The tyre for a warehouse vehicle's drive wheel has to carry 500 kg at up to 1.5 m/s and pass 300 N m at a ramp start, on concrete that is dusty and at times damp.

It is permanently fixed to an iron rim, and the two are replaced together. From the tyre's middle, the rim's seat is 194 across. From −40 to −34 it steps down to 188. Three grooves, 6 wide and 190 at the root, lie at −20, 0 and +20. The seat continues past +40.

The axle is 125 above the floor, so the tread is 250 across. The tyre is nominally 80 wide. A fixed wall stands at −42.5, the gear cover set into it stands out to −42 beside the tyre, and the vehicle bracket arches over the tread at a radius of 128. We need 1,000 a year.

A start at 300 N m pulls 2,400 N under a load of 4,905 N, so the tread needs a grip of 0.49. I choose natural rubber at 70 Shore A, with a tread pattern for damp floors.

It is pressed and cured directly on the blasted and primed rim. Over the seat, 300 N m makes a shear of 300 / 0.097 / (π × 0.194 × 0.08) = 63 kPa, which is low for a bond. Rubber also fills the three grooves and keys the tyre sideways.

The rubber is 28 mm deep, and 31 over the lip. The sides lean in slightly, from 80 at the base to 79 at the tread, with a 1 mm shoulder radius.

Ten crossed pairs of grooves lead water out to both shoulders. They are 6 wide at the surface and 4 or 3.5 deep, with flanks at 20° and round roots, so they leave the mould's tread segments cleanly and don't start cracks.

The part in CadQuery (millimetres):

```python
"""Tyre."""

import math
import cadquery as cq

TYRE_D = 250
TYRE_W = 80
TREAD_W = 79
SHOULDER_R = 1
CROSSES = 10
GROOVE_TURN = 16  # degrees from a crossing to the shoulder
GROOVE_W = 6
GROOVE_DEPTHS = (4, 3.5)  # of the two hands
GROOVE_FLANK, GROOVE_ROOT_R = 20, 1.8
RIM_D = 188  # at its lip
RIM_BAND_D, RIM_LIP = 194, 6
RIM_CHAMFER = 0.5
RIM_GROOVES, RIM_GROOVE = (-20, 0, 20), (190, 6)  # stations; root and width: they key the bonded rubber
RING_START = -TYRE_W / 2


def polar(diameter, angle):
    return diameter / 2 * math.cos(math.radians(angle)), diameter / 2 * math.sin(math.radians(angle))


RIM_KEYS = [(d, z + side * RIM_GROOVE[1] / 2) for z in RIM_GROOVES for d, side in ((RIM_BAND_D, -1), (RIM_GROOVE[0], -1), (RIM_GROOVE[0], 1), (RIM_BAND_D, 1))]
RIM_OUTSIDE = [
    (RIM_D, RING_START),
    (RIM_D, RING_START + RIM_LIP),
    (RIM_BAND_D - 2 * RIM_CHAMFER, RING_START + RIM_LIP),
    (RIM_BAND_D, RING_START + RIM_LIP + RIM_CHAMFER),
    *RIM_KEYS,
]


def tread_groove(hand):
    """One groove through a crossing at +x: a vee with a round root, on an arc that follows the tread."""
    reach, depth = 1.2, GROOVE_DEPTHS[hand < 0]
    path = cq.Edge.makeThreePointArc(*[cq.Vector(*polar(TYRE_D, k * reach * GROOVE_TURN), k * hand * reach * TREAD_W / 2) for k in (-1, 0, 1)])
    start, centre = path.positionAt(0), path.arcCenter()
    radius = (start - centre).Length
    lean = math.tan(math.radians(GROOVE_FLANK))
    corners = [(x, side * (GROOVE_W / 2 + x * lean)) for x, side in ((-depth, -1), (2, -1), (2, 1), (-depth, 1))]
    vee = cq.Sketch().polygon([*corners, corners[0]]).vertices("<X").fillet(GROOVE_ROOT_R)
    return (
        cq.Workplane(cq.Plane(origin=start, xDir=start - centre, normal=path.tangentAt(0)))
        .placeSketch(vee)
        .revolve(math.degrees(path.Length() / radius), (-radius, 0, 0), (-radius, -1, 0))
    )


def tyre_section():
    section = [(TYRE_D, -TREAD_W / 2), (TYRE_D, TREAD_W / 2), (RIM_BAND_D, TYRE_W / 2), *RIM_OUTSIDE[::-1]]
    points = [(d / 2, z) for d, z in section]
    return cq.Sketch().polygon([*points, points[0]]).vertices(">X").fillet(SHOULDER_R)


def make_tyre():
    tyre = cq.Workplane("XZ").placeSketch(tyre_section()).revolve(360, (0, 0, 0), (0, 1, 0))
    for hand in (1, -1):
        groove = tread_groove(hand)
        for k in range(CROSSES):
            tyre = tyre.cut(groove.rotate((0, 0, 0), (0, 0, 1), k * 360 / CROSSES))
    return tyre


result = make_tyre()
```
